- Anchors the fixed end of a cable drag chain beside a CNC router that stands on a bench.
- Datum: the frame's vertical side face, and the bench top.
- The frame has a slot along that face, 30 mm above the bench, which takes M5 nuts anywhere along its length.
- The chain runs parallel to the frame, with its middle 26 mm out from the face. It is 27 mm wide. Its end piece is 28 mm long with a flat 3 mm floor, and has two M3 clearance holes in line, 12 mm apart.
- The chain lies on the bench beyond this part, so its end should sit low.
- Allow 20 N of pull along the chain.
- Wood dust. 500 a year.

A plain angle does the job: one leg flat on the frame, one shelf flat on the bench under the chain. I make it from 3 mm DC01, laser cut, tapped, bent once, tumbled, and powder coated with its threads plugged.

The shelf lifts the chain's end by only its own 3 mm, and the bench supports it, so the chain's weight doesn't bend the part. It is 39.5 mm wide, which brings its edge flush with the chain's outer side. The chain's inner side starts 12.5 mm from the frame, clear of the bend, which ends 5 mm out.

The shelf has two M3 threads 12 mm apart, so the chain is screwed down from above; no nut would fit between shelf and bench. The leg is 38 mm high and has two 5.5 mm holes at 30 mm, on the slot. They are 17 mm apart along the frame, so a pull on the chain can't swing the foot.

The model, in CadQuery:

```python
"""Chain foot."""

import cadquery as cq

CLEAR = {2: 2.4, 3: 3.4, 4: 4.5, 5: 5.5, 6: 6.6}
CELL = 20
RAIL_X = 487.5
SIDE_SLOTS = [CELL * 1.5, CELL / 2]
THIN, PLATE, BEND_R = 3, 4, 2  # bent steel, flat steel, inner radius
WHEEL_W = 11
SPACER_L = 7
STAND_OFF = WHEEL_W / 2 + SPACER_L  # from the middle of a wheel of the router's gantry to the gantry's side plate
BEAM_L = 2 * (RAIL_X + STAND_OFF)
BEAM_BACK = 52
SUPPORT = (98, 162)
CAR_IN = CELL / 2 + STAND_OFF
CAR_OUT = CAR_IN + PLATE
CHAIN_W = 27
CHAIN_SCREWS = (8, 20)
BRACKET_L = 33
BRACKET_PIVOT = 31
CHAIN_OFF = SUPPORT[0] - BEAM_BACK - CAR_OUT  # from that side plate's outer face to the chain's middle
Y_CHAIN_X = BEAM_L / 2 + PLATE + CHAIN_OFF
FOOT_OFF = Y_CHAIN_X - RAIL_X - CELL / 2
FOOT_W, FOOT_H, FOOT_HOLES = FOOT_OFF + CHAIN_W / 2, 38, [(8, SIDE_SLOTS[0]), (25, SIDE_SLOTS[0])]


def shelf_screws(off):
    return [(BRACKET_PIVOT - u, off) for u in CHAIN_SCREWS]


def bracket(width, height, leg_holes, size, off):
    """An angle along x: its leg lies on y = 0, and a chain's end on its shelf."""
    bend = THIN + BEND_R
    angle = (
        cq.Workplane("YZ")
        .moveTo(0, height)
        .lineTo(0, bend)
        .tangentArcPoint((bend, 0), relative=False)
        .lineTo(width, 0)
        .lineTo(width, THIN)
        .lineTo(bend, THIN)
        .tangentArcPoint((THIN, bend), relative=False)
        .lineTo(THIN, height)
        .close()
        .extrude(BRACKET_L)
    )
    leg_bores = cq.Workplane("XZ").pushPoints(leg_holes).circle(CLEAR[size] / 2).extrude(-THIN)
    shelf_bores = cq.Workplane("XY").pushPoints(shelf_screws(off)).circle(3 / 2).extrude(THIN)
    return angle.cut(leg_bores).cut(shelf_bores)


result = bracket(FOOT_W, FOOT_H, FOOT_HOLES, 5, FOOT_OFF).mirror("YZ")
```
